Cover for the 400 V terminals on a generator's side: top, front and bottom. Separate end plates, 339 mm apart inside, close it.

Distances are from the shaft's axis, outward and up. The frame's wall is flat at 405 outward; above a height of 106 it curves back at radius 420.

- Four busbars end 68 below the axis. Their fittings reach 502 outward.
- Leads cross at 387 outward, up to 209 high.
- Eight thick cables come from below, through a plate of 335 × 98 mm with M6 screws at 319 × 68.
- The front lid is 345 × 341 mm, with M6 screws at 319 × 305.
- Control wires leave upward at 360 outward, through a rubber grommet for a 20 mm hole. A hood welded on the cover's top keeps water off it.

Live parts need 8 mm of air. Water drips from the roof. It is welded to the frame. 30 a year.

One strip of 3 mm DC01 sheet, 339 mm wide, is laser-cut and folded twice. Top, front and bottom then have no seam between them for water to enter.

The front stands 517 mm out. Inside the sheet that leaves 12 mm to the fittings, against the 8 mm required. The roof rises toward the frame at 30°, sheds drips outward and passes more than 30 mm above the leads. The bottom lies 175 mm below the axis, which gives the cables 107 mm under the busbars to spread.

The front has an opening of 299 × 301 mm and the bottom one of 299 × 82 mm. The rims left round them carry four M6 threads each. In 3 mm sheet that is three turns of thread, enough for covers. A 20 mm hole in the roof takes the grommet.

The part in CadQuery (millimetres):

```python
"""Terminal box. Z is the shaft's axis, from the generator's middle; outward is -X and up is +Y. The box's middle lies at Z = 33."""

import math
import cadquery as cq

FRAME_R = 420
FRAME_Y = 405
BOX_Z, BOX_W, BOX_FRONT, BOX_LOW, BOX_HIGH, BOX_T, ROOF_SLOPE = 33, 345, -517, -175, 170, 3, 30
GROMMET_D = 20
GROMMET_X = -360


def sin(angle):
    return math.sin(math.radians(angle))


def cos(angle):
    return math.cos(math.radians(angle))


def tan(angle):
    return math.tan(math.radians(angle))


def roof_at(x):
    return x, BOX_HIGH + (x - BOX_FRONT) * tan(ROOF_SLOPE)


def to_frame(point, angle):
    """Where a line from point, at this angle, meets the round top of the frame."""
    along = -(point[0] * cos(angle) + point[1] * sin(angle))
    along -= math.sqrt(FRAME_R**2 - math.hypot(*point) ** 2 + along**2)
    return point[0] + along * cos(angle), point[1] + along * sin(angle)


ROOF_UNDER = to_frame((BOX_FRONT, BOX_HIGH - BOX_T / cos(ROOF_SLOPE)), ROOF_SLOPE)
ROOF_END = roof_at(ROOF_UNDER[0] - BOX_T * sin(ROOF_SLOPE))
BOX_INSIDE = BOX_FRONT + BOX_T
BOX_PROFILE = [
    ROOF_END,
    (BOX_FRONT, BOX_HIGH),
    (BOX_FRONT, BOX_LOW),
    (-FRAME_Y, BOX_LOW),
    (-FRAME_Y, BOX_LOW + BOX_T),
    (BOX_INSIDE, BOX_LOW + BOX_T),
    (BOX_INSIDE, roof_at(BOX_INSIDE)[1] - BOX_T / cos(ROOF_SLOPE)),
    ROOF_UNDER,
]
BOX_FACE = cq.Plane((BOX_FRONT, (BOX_LOW + BOX_HIGH) / 2, BOX_Z), (0, 0, 1), (-1, 0, 0))
BOX_FLOOR = cq.Plane(((BOX_FRONT - FRAME_Y) / 2 + 2, BOX_LOW, BOX_Z), (0, 0, 1), (0, -1, 0))
BOX_LID = (BOX_W, BOX_HIGH - BOX_LOW - 4)
GLAND_PLATE = (BOX_W - 10, 98)
BOX_SCREWS = (BOX_LID[0] - 26, BOX_LID[1] - 36)
GLAND_SCREWS = (GLAND_PLATE[0] - 16, GLAND_PLATE[1] - 30)
ROOF_HOLE = cq.Plane(
    (*roof_at(GROMMET_X), BOX_Z), (0, 0, 1), (cos(ROOF_SLOPE + 90), sin(ROOF_SLOPE + 90), 0)
)

# the folded sheet, with bends of inside radius BOX_T
box = (
    cq.Workplane("XY", origin=(0, 0, BOX_Z))
    .polyline(BOX_PROFILE)
    .close()
    .extrude(BOX_W / 2 - BOX_T, both=True)
)
box = box.edges("|Z").filter(lambda e: abs(e.Center().x - BOX_INSIDE) < 0.01).fillet(BOX_T)
box = box.edges("|Z").edges("<X").fillet(2 * BOX_T)

# the openings behind the lid and the gland plate
lid_opening = (
    cq.Workplane(BOX_FACE)
    .rect(BOX_LID[0] - 46, BOX_LID[1] - 40)
    .extrude(-BOX_T)
    .edges("|X")
    .fillet(10)
)
gland_opening = (
    cq.Workplane(BOX_FLOOR)
    .rect(GLAND_PLATE[0] - 36, GLAND_PLATE[1] - 16)
    .extrude(-BOX_T)
    .edges("|Y")
    .fillet(8)
)
box = box.cut(lid_opening).cut(gland_opening)

# screw holes
box = box.cut(cq.Workplane(BOX_FACE).rarray(*BOX_SCREWS, 2, 2).circle(6 / 2).extrude(-BOX_T))
box = box.cut(cq.Workplane(BOX_FLOOR).rarray(*GLAND_SCREWS, 2, 2).circle(6 / 2).extrude(-BOX_T))

box = box.cut(cq.Workplane(ROOF_HOLE).circle(GROMMET_D / 2).extrude(-BOX_T))  # for the control wires' grommet

result = box
```
